- Ties the tops of two frame plates together and steadies the upper end of a vertical ball screw, in the lift of a laboratory pipetting machine. Yearly need: 150.
- Datum: the screw's axis, and the shoulder at its upper end as height 0.
- Screw: 12 mm across up to the shoulder, then an 8 mm journal 7 mm long. It takes a 608 bearing (8 x 22 x 7 mm). Thrust is held at the lower end.
- The screw already stands when this part is fitted from above.
- Frame plates: 12 mm thick, inner faces 89 mm to either side.
- Lift rails reach to 40 mm in front of the axis; an electrics plate stands 37 mm behind it.
- The rising saddle must stop with its top edge at height -8, against two rubber buffers 10 mm across and 3 mm thick, 50 mm to either side and 28 mm in front.
- Design the stop for the drive's upper limit, 1 kN.

This plate only steadies the screw, so it needs a bearing seat but no thrust shoulder above it. The seat is bored 21.99 mm for a light press and opens upward: the plate goes down over the standing screw, and the bearing is pressed in last. Below it, an 18 mm hole leaves a 2 mm ledge under the bearing and 3 mm of air round the 12 mm screw.

The plate is milled from 6061-T6, 178 x 74 x 12 mm. The 7 mm seat and a 5 mm floor make up the 12 mm, and the floor's underside puts the buffers at the asked height.

With 500 N on each buffer, 39 mm from the frame plates, bending at the bearing seat is 500 × 39 / ((74 - 22) × 12² / 6) = 16 MPa.

Two M5 screws enter each end at mid-thickness, with 3.5 mm of metal above and below the thread.

CAD program (build123d, mm):

```python
"""Crown plate. The origin is on the screw's axis at the plate's underside, 5 mm below the screw's shoulder; y points to the back."""

from collections import namedtuple
from build123d import *

PLATE = 12
CHEEK_X = 95
CHEEK_BACK_Y = 205
DOWEL_FIT = 3.99
SHELF_Y, SHELF_T = 130, 15
NEST_DEPTH = 3
DECK_TOP_Z = 133
TRAY_Z = DECK_TOP_Z - NEST_DEPTH
TRAY_H = 13
RACK_Z = TRAY_Z + TRAY_H
RACK_H = 9
TIP_SEAT = 7
COLLAR = (7.2, 10)
CONE_Z = 320
STRIPPER_T = 5.5
STRIPPER_Z = CONE_Z + TIP_SEAT + 0.5
BLOCK_Z = STRIPPER_Z + STRIPPER_T
BLOCK_H = 40
ARM_Z = BLOCK_Z + BLOCK_H
TIPS_ON = CONE_Z + TIP_SEAT - (RACK_Z + RACK_H + COLLAR[1])  # the stroke that seats the tips
LIFT = TIPS_ON + 3
SADDLE_H = 92
SCREW_Y = 168
BRACKET_Z = 407
BUFFER = 3
BEARING = (8, 22, 7)
SHELF_Z, CROWN_Z = ARM_Z - LIFT - BUFFER - SHELF_T, ARM_Z + SADDLE_H + BUFFER
BEARING_FIT = BEARING[1] - 0.01  # K7 seat for bearing 608, which only steadies the screw's end
ON = (Align.CENTER, Align.CENTER, Align.MIN)
CUT = Mode.SUBTRACT


def facing(way, point):
    return Plane(point, z_dir=way).location


Row = namedtuple("Row", "d length grip seats")
THREAD_PITCH = {3: 0.5, 4: 0.7, 5: 0.8, 6: 1}
CLEARANCE = {2.9: 3.4, 3: 3.4, 3.5: 3.9, 4: 4.5, 4.8: 5.3, 5: 5.5, 6: 6.6}
COUNTERBORE = {3: 6.5, 4: 8, 5: 10}


def row_x(d, length, grip, x, points, out=1):
    return Row(d, length, grip, [facing((s * out, 0, 0), (s * x, y, z)) for s in (-1, 1) for y, z in points])


CROWN_SCREWS = row_x(5, 20, PLATE, CHEEK_X + PLATE / 2, [(y, CROWN_Z + PLATE / 2) for y in (142, 192)])
SHELF_AT, CROWN_AT, BRACKET_AT = (Location((0, SCREW_Y, z)) for z in (SHELF_Z, CROWN_Z, BRACKET_Z))


def holes(places, d, top, bottom):
    """Cuts a round hole at each place, between two heights on its axis."""
    with Locations(*places), Locations((0, 0, bottom)):
        Cylinder(d / 2, top - bottom, align=ON, mode=CUT)


def screw_holes(at, clear=(), sunk=(), tapped=(), blind=(), studs=(), pins=()):
    """Cuts the holes for rows of screws into the piece that stands at this place."""
    def seats(row):
        return [at.inverse() * seat for seat in row.seats]
    for row in (*clear, *sunk):
        holes(seats(row), CLEARANCE[row.d], 0, -row.grip)
    for row in sunk:
        holes(seats(row), COUNTERBORE[row.d], row.d + 2, 0)
    for row in studs:
        holes(seats(row), row.d + 0.05, 0, -row.grip)
    for row in pins:
        holes(seats(row), DOWEL_FIT, 0, -row.length - 1)
        holes(seats(row), row.d - 0.2, 0, -row.length - 2)
    for row in tapped:
        holes(seats(row), row.d, -row.grip, -row.grip - PLATE)
    for row in blind:
        pitch = THREAD_PITCH[row.d]
        holes(seats(row), row.d, -row.grip, -row.length - 2 * pitch)
        holes(seats(row), row.d - pitch, -row.grip, -row.length - 5 * pitch)


def cross_plate(thickness):
    with Locations((0, (SHELF_Y + CHEEK_BACK_Y - 1) / 2 - SCREW_Y)):
        Box(2 * CHEEK_X - PLATE, CHEEK_BACK_Y - 1 - SHELF_Y, thickness, align=ON)


with BuildPart() as part:
    cross_plate(PLATE)
    holes([(0, 0)], BEARING[1] - 4, PLATE, 0)
    holes([(0, 0)], BEARING_FIT, PLATE, PLATE - BEARING[2])
    screw_holes(CROWN_AT, blind=[CROWN_SCREWS])

result = part.part
```
